Inside a handlebar switch, this piece carries the engine stop's rocker, holds it in two positions 13° to each side of the middle, stops it there, and supports a contact board whose inner face lies 0.7 mm to the right of the rocker. Measured from the rocker's pivot and right side, the left pivot stub is 3.4 mm in diameter with its collar 18.5 mm to the left; the rocker's flat underside lies 6.1 mm below the pivot; and a 3 mm ball, 9.5 mm to the left and 6.9 mm below, presses down with 8.3 N or more. Two housing posts for 2.6 mm screws end 23.8 mm left, 1 mm forward, 2.6 mm below, and 4 mm left, 19 mm back, 6.8 mm below; the 22.2 mm handlebar's axis is 22.2 mm from the pivot, with the middle position leaning 12° forward. A thumb may push with 100 N; 100,000 are needed a year.

One piece does four jobs here, so it has to be stiff and must not wear under the ball: glass-filled nylon, moulded along the pivot's direction, with a slide for the holes in the ears.

A 1.8 mm cheek holds the left stub in a 3.6 mm hole. From it a track reaches across under the rocker, with a single crest of 1.2 mm radius between 18° flanks. The ball rests on a flank, not in a notch, so it keeps pressing the rocker against its stop.

The stops are two 4.8 mm bosses, 10.6 mm to each side of the pivot and 11.2 mm below. They also carry the board, with 1.8 mm pilots for 2.2 mm screws. A ramp at the track's open end presses the ball in as the rocker is slid on.

Two 1.7 mm ears reach the posts. The cheek is cut out 0.2 mm clear of the handlebar, so under a hard push it bears on the bar.

CAD program (FreeCAD, mm):

```python
"""Stop bracket. Cheek, detent track, two stops and two ears"""

from math import atan2, cos, degrees, radians, tan
import FreeCAD as App
import Part
from FreeCAD import Vector

DRAFT = 1
FINE_DRAFT = 0.5
PLAY = 0.2  # between the cheek and the handlebar
BAR_D = 22.2  # a 7/8 inch handlebar
SCREW_HOLE = 2.9
PIVOT_R = 22.2
PIVOT_TILT = 12
STUB_HOLE = 3.6
STOP_FACE, CHEEK_X, CHEEK_T = 0.7, -18.6, 1.8  # inner faces of board and bracket
BALL_X, CREST, CREST_R, RAMP = -9.5, 9, 1.2, 18  # detent track
BOARD_PILOT, BOARD_HOLE = 1.8, 2.4  # for 2.2 mm tapping screws
BUFFER, BUFFER_D = (10.6, -11.2), 4.8  # two bosses stop the rocker and carry the board
STOP_EARS, EAR_T = [(-23.8, -1, -2.6), (-4, 19, -6.8)], 1.7  # where the posts end

X_AXIS = Vector(1, 0, 0)


def drafted(corners, x, length, draft):
    """A prism along X that narrows from x on. Its corners (y, z, radius) run anticlockwise."""
    inset = abs(length) * tan(radians(draft))
    shift = X_AXIS * length
    points = [Vector(x, y, z) for y, z, r in corners]
    normals = [X_AXIS.cross(q - p).normalize() for p, q in zip(points, points[1:] + points[:1])]
    faces, rails, arcs = [], [], []

    for i, p in enumerate(points):
        r = corners[i][2]
        before, after = normals[i - 1], normals[i]
        turn = degrees(atan2(before.cross(after).x, before.dot(after)))
        miter = (before + after) * (1 / (1 + before.dot(after)))
        if r == 0 and turn > 0:
            rail = (p, p + miter * inset + shift)
            rails.append((rail, rail))
            arcs.append(([], []))
            continue
        # rounded corners and inner corners become cones
        centre = p + miter * r
        first = (centre - before * r, centre - before * (r - inset) + shift)
        last = (centre - after * r, centre - after * (r - inset) + shift)
        faces.append(Part.makeLine(*first).revolve(centre, X_AXIS, turn))
        near = [Part.Vertex(first[0]).revolve(centre, X_AXIS, turn)] if r > 0 else []
        far = [Part.Vertex(first[1]).revolve(centre, X_AXIS, turn)]
        rails.append((first, last))
        arcs.append((near, far))

    rims = ([], [])
    for arc, (_, a), (b, _) in zip(arcs, rails, rails[1:] + rails[:1]):
        faces.append(Part.Face(Part.makePolygon([a[0], b[0], b[1], a[1], a[0]])))
        for end in (0, 1):
            rims[end].extend(arc[end] + [Part.makeLine(a[end], b[end])])

    for rim in rims:
        faces.append(Part.Face(Part.Wire(rim)))
    return Part.makeSolid(Part.makeShell(faces))


def ear(x, y, z, root, width):
    """A tab for a 2.6 mm screw at (x, y). Its top is at z, and it comes from x = root."""
    length = abs(x - root)
    lean = length * tan(radians(FINE_DRAFT))
    reach = length + 3 if x > root else -(length + 3)
    left, right = y - width / 2 - lean, y + width / 2 + lean
    bottom, top = z - EAR_T - lean, z + lean
    corners = [(left, bottom, 0), (right, bottom, 0), (right, top, 0), (left, top, 0)]
    return drafted(corners, root, reach, FINE_DRAFT)


def stop_plate():
    """The outline of the bracket's cheek and of the board."""
    v, w = BUFFER[0] + BUFFER_D / 2 + 0.1, BUFFER[1] - BUFFER_D / 2 - 0.1
    corners = [(-v, w), (v, w), (v, -7.5), (3, 3.05), (-3, 3.05), (-v, -0.4)]
    return [(y, z, 0.6) for y, z in corners]


def pin(x, y, z, d, length):
    """A round pin along X that narrows from diameter d at x."""
    end_r = d / 2 - abs(length) * tan(radians(FINE_DRAFT))
    direction = X_AXIS if length > 0 else -X_AXIS
    return Part.makeCone(d / 2, end_r, abs(length), Vector(x, y, z), direction)


v, w = BUFFER
back = CHEEK_X - CHEEK_T
bosses = [(-v, w), (v, w)]
peak = CREST - CREST_R / cos(radians(RAMP))
run = (9.6 - peak) / tan(radians(RAMP))
profile = [(-v, -9.6), (-v, -11.3), (-4.8, -11.3), (0, -10.7), (4.8, -11.3), (v, -11.3), (v, -9.6), (run, -9.6), (0, -peak), (-run, -9.6)]
track = [(y, z, CREST_R if z == -peak else 0) for y, z in profile]

# the bracket is built upright and then turned with the pivot
bracket = drafted(stop_plate(), back, CHEEK_T, DRAFT)
bracket = bracket.fuse(drafted(track, CHEEK_X, STOP_FACE - CHEEK_X, FINE_DRAFT))

# this ramp presses the ball in as the rocker is slid on
ramp = Part.makePolygon([
    Vector(BALL_X + 2, -v, -peak),
    Vector(STOP_FACE, -v, -9.6),
    Vector(STOP_FACE, -v, -peak),
    Vector(BALL_X + 2, -v, -peak),
])
bracket = bracket.cut(Part.Face(ramp).extrude(Vector(0, 2 * v, 0)))

for y, z in bosses:
    bracket = bracket.fuse(pin(CHEEK_X, y, z, BUFFER_D, STOP_FACE - CHEEK_X))

bracket = bracket.cut(Part.makeCylinder(STUB_HOLE / 2, CHEEK_T, Vector(back, 0, 0), X_AXIS))

# under a hard push, cheek and board bear on the bar
bracket = bracket.cut(
    Part.makeCylinder(BAR_D / 2 + PLAY, CHEEK_T, Vector(back, 0, -PIVOT_R), X_AXIS)
)

for y, z in bosses:
    bracket = bracket.cut(pin(STOP_FACE, y, z, BOARD_PILOT, -8 - STOP_FACE))
    bracket = bracket.cut(pin(back, y, z, BOARD_HOLE, -8 - back))

bracket.rotate(Vector(0, 0, 0), X_AXIS, PIVOT_TILT)

for x, y, z in STOP_EARS:
    bracket = bracket.fuse(ear(x, y, z, back, 7.2 if x < back else 9))
    bracket = bracket.cut(
        Part.makeCylinder(SCREW_HOLE / 2, EAR_T + 1, Vector(x, y, z + 0.5), Vector(0, 0, -1))
    )

result = bracket.removeSplitter()
Part.show(result)
```
